- Purpose: the foot of a welded sheet steel box that guards a cable loop on the back of a machine tool accessory. It joins the box to an iron housing and carries the seal.
- Datum: the centre of a round recess, 221 mm in diameter, in the housing's flat rear face; x to the right as seen from the housing's front, z up. A lid in the recess lies 1 mm below the face.
- Box walls: 1.5 mm sheet, outer faces at x = −112, z = −112 and z = 102.
- The box's right end is a 4 mm plate, x = 152 to 156, between the same heights. It reaches down to the housing's face and is pulled against a wall at x = 156.
- Free face on the housing: x from −156 to 156, z from −130 to 119.
- Below it the housing's foot juts out to the back. An M12 bolt that clamps it to the machine stands upright there at x = −126, 19 mm behind the face. Its head, 18 mm wide and 12 mm high, sits on the foot at z = −130.
- Coolant jets, IP65, with liquid gasket. The box comes off once a year.
- 200 a year.

The box needs a flat rim that stays flat when welded and screwed down on gasket. I cut it from 3 mm S235, which welds well to the thin walls and is stiffer than they are.

The end plate closes the right side itself, so the flange is a C-shaped frame, open there, with a 1.5 mm step in each arm to let the plate in. The strips are 17.5 mm wide: 1.5 mm under the wall and 16 mm outside it, for screws and sealing.

Ten 5 mm holes for M4 screws stand 7 mm from the outer edge, at most 85 mm apart, so the gasket is pressed evenly. Their 0.5 mm of play allows for weld distortion.

The lowest screw on the left, at z = −121, stands at x = −105, 16 mm to the right of the others on that side. In line with them, at x = −121, it would be blocked by the M12 bolt. The bolt's head begins 10 mm behind the face, only about 5 mm behind the screw's own head, so no key would get in while the accessory is bolted down. At x = −105 the screw's axis passes the bolt's head by 12 mm. I ask the housing's designer to put this screw's M4 thread at x = −105 too.

The frame's lower left corner would catch the same bolt's head once the box had come 7 mm off the face. A notch in this corner, 13 mm wide and 12 mm high, lets the box come straight off, with 2 mm to spare beside the head and above it.

At the top the recess runs under the frame and leaves only about 7 mm of sealing face at x = 0. A screw there would break into the recess, so the nearest two stand at x = −40 and 40. The notch's inner corner leaves about 7 mm too, and these are the frame's narrowest places. The end plate's edge is narrower still, with 4 mm on the housing's face, and coolant reaches its top corner, where the wall at x = 156 ends. All three places are to be watched in the leak test.

The model, in CadQuery:

```python
"""Rear flange, in the housing's coordinates: the brief's datum is at x = 0, y = 153, z = 150, and y runs to the back."""

import cadquery as cq

HALF, DEPTH = 156, 153
SHEET = 1.5
LAND_T = 3
REAR_LEFT = -112
REAR_LOW = 38
REAR_HIGH = 252
REAR_LIP = 16
REAR_END_T = 4
NOTCH_X = -115  # the lower left corner is cut back to here, 2 mm clear of the M12 bolt's head
NOTCH_Z = 34
# The lowest screw on the left stands further in, where a key passes the bolt's head
REAR_COVER_SCREWS = [(-105 if (x, z) == (-121, 29) else x, z) for x in (-121, -40, 40, 125)
                     for z in (29, 106, 184, 261) if x < REAR_LEFT or not REAR_LOW < z < REAR_HIGH]


def block(x0, x1, y0, y1, z0, z1):
    return cq.Workplane("XY", origin=(x0, y0, z0)).box(x1 - x0, y1 - y0, z1 - z0, centered=False)


flange = (
    block(REAR_LEFT - REAR_LIP, HALF, DEPTH, DEPTH + LAND_T, REAR_LOW - REAR_LIP, REAR_HIGH + REAR_LIP)
    .cut(block(REAR_LEFT + SHEET, HALF, DEPTH, DEPTH + LAND_T, REAR_LOW + SHEET, REAR_HIGH - SHEET))
    .cut(block(HALF - REAR_END_T, HALF, DEPTH, DEPTH + LAND_T, REAR_LOW, REAR_HIGH))
    .cut(block(REAR_LEFT - REAR_LIP, NOTCH_X, DEPTH, DEPTH + LAND_T, REAR_LOW - REAR_LIP, NOTCH_Z))
)
screw_holes = (
    cq.Workplane("XZ", origin=(0, DEPTH + LAND_T, 0))
    .pushPoints(REAR_COVER_SCREWS)
    .circle(5 / 2)
    .extrude(LAND_T)
)

result = flange.cut(screw_holes)
```
